We need a cross wall that ties the chassis together just behind the front pivots. One per robot, 300 a year. Measure y from the centreline and z from the floor.

Side plates stand at y = ±222 to ±230, with slots for 8 mm plate open from z = 170 up to the top cover's underside at z = 314. Outer plates have their inner faces at y = ±350 and slots for tabs 24 mm high, 8 mm thick, centred at z = 262. Floor sheets meet the wall at z = 46 to 50. Pivot pins 45 mm ahead, at z = 85, push up on side and outer plates with about 7 kN a side.

A rocking arm passes at y = ±250 to ±270; its top is at z = 148 and rises 2.4 mm. Cables and their folding carrier move through between y = -197 and 197, z = 62 and 262; the lower corners of that area stay empty. The bay between the side plates must stay closed toward the wheel wells.

The wall has to join four plates and still let cables and two rocking arms through. One laser-cut plate of 8 mm S355 does this, welded in and powder coated with the chassis.

It drops into the side plates' slots by half-laps: its own slots are 8.4 mm wide and end at z = 170. Tabs locate the outer plates. The wings reach down to z = 85, level with the pins, so both plates are tied where they are loaded.

Each rocking arm gets a notch 40 mm wide up to z = 160, with 10 mm a side and over 9 mm left above at full rock. The window is 410 x 218 mm with 20 mm corners, which leaves 8 mm beside the cables.

The wall's top lies at z = 289. Two horns, 24 mm wide, rise from there to z = 314 and fill the rest of the side plates' slots, which would otherwise open the bay to the wheel wells.

CAD program (build123d, mm):

```python
"""Front bulkhead. A frame inside the front bay: the cable arms swing through it."""

import math
from build123d import *

SKIN = 2
COVER_BOTTOM = 46
SLOT_Y = 360
BASE_TOP, PAD_T, TOP_T = 322, 2, 6
PLATE = 8
SLOT_PLAY = 0.2
BAY_Y, TAB, TAB_Z = 222, 24, 262
RAIL_H = 25
HALF_LAP_Z = 170
FRAME_WINDOW = (410, 218, 20)
CASTER_H = 148
CASTER_PLATE_T = 12
PIVOT_Z = 85
WEB_Y = 260
TOP_Z = BASE_TOP - PAD_T
RAIL_TOP = TOP_Z - TOP_T
RAIL_BOTTOM = RAIL_TOP - RAIL_H
SIDE_Y = BAY_Y + PLATE  # outer face of a side plate
WING_Y = SLOT_Y - SKIN - PLATE  # inner face of an outer plate
CASTER_TOP = CASTER_H + CASTER_PLATE_T
SIDES = (-1, 1)  # left, right; or front, rear


def outline(corners):
    """A face through corners (u, v), or (u, v, radius) where a corner is round."""
    points, ends = [Vector(c[0], c[1]) for c in corners], []
    for k, (corner, p) in enumerate(zip(corners, points)):
        r = corner[2] if len(corner) > 2 else 0
        a, b = (points[k - 1] - p).normalized(), (points[(k + 1) % len(points)] - p).normalized()
        half = math.acos(max(-1, a.dot(b))) / 2
        ends.append((p + a * (r / math.tan(half)), p + (a + b).normalized() * (r / math.sin(half) - r), p + b * (r / math.tan(half))) if r else (p, None, p))
    edges = []
    for (start, middle, end), (following, _, _) in zip(ends, ends[1:] + ends[:1]):
        if middle is not None:
            edges.append(Edge.make_three_point_arc(start, middle, end))
        if (following - end).length > 1e-6:
            edges.append(Edge.make_line(end, following))
    return Face(Wire(edges))


def mirrored(half):
    """The corners of an outline that is symmetric about u = 0."""
    return half + [(-c[0], *c[1:]) for c in half[::-1]]


def notch(u0, u1, v0, v1, r=0):
    """A rectangular window or notch in a sketch."""
    add(outline([(u0, v0, r), (u1, v0, r), (u1, v1, r), (u0, v1, r)]), mode=Mode.SUBTRACT)


def tab(root, tip):
    """The corners of a tab that goes into an outer plate, upward."""
    return [(root, TAB_Z - TAB / 2), (tip, TAB_Z - TAB / 2), (tip, TAB_Z + TAB / 2), (root, TAB_Z + TAB / 2)]


bogie_roof = CASTER_TOP
window = FRAME_WINDOW
at = (0, (COVER_BOTTOM + RAIL_BOTTOM) / 2)
horns = True

width, height, r = window
top = [(SIDE_Y + PLATE, RAIL_BOTTOM, 4), (SIDE_Y + PLATE, RAIL_TOP), (BAY_Y - PLATE, RAIL_TOP), (BAY_Y - PLATE, RAIL_BOTTOM, 4)] if horns else []
with BuildPart() as plate:
    with BuildSketch(Plane.YZ):
        add(outline(mirrored([(WEB_Y - 20, COVER_BOTTOM), (WEB_Y - 20, bogie_roof, 5), (WEB_Y + 20, bogie_roof, 5), (WEB_Y + 20, PIVOT_Z, 5), (WING_Y, PIVOT_Z),
                              *tab(WING_Y, WING_Y + PLATE - 1), (WING_Y, RAIL_BOTTOM), *top])))
        for s in SIDES:
            notch(s * (BAY_Y - SLOT_PLAY), s * (SIDE_Y + SLOT_PLAY), 0, HALF_LAP_Z)
        notch(at[0] - width / 2, at[0] + width / 2, at[1] - height / 2, at[1] + height / 2, r)
    extrude(amount=PLATE / 2, both=True)

result = plate.part
```
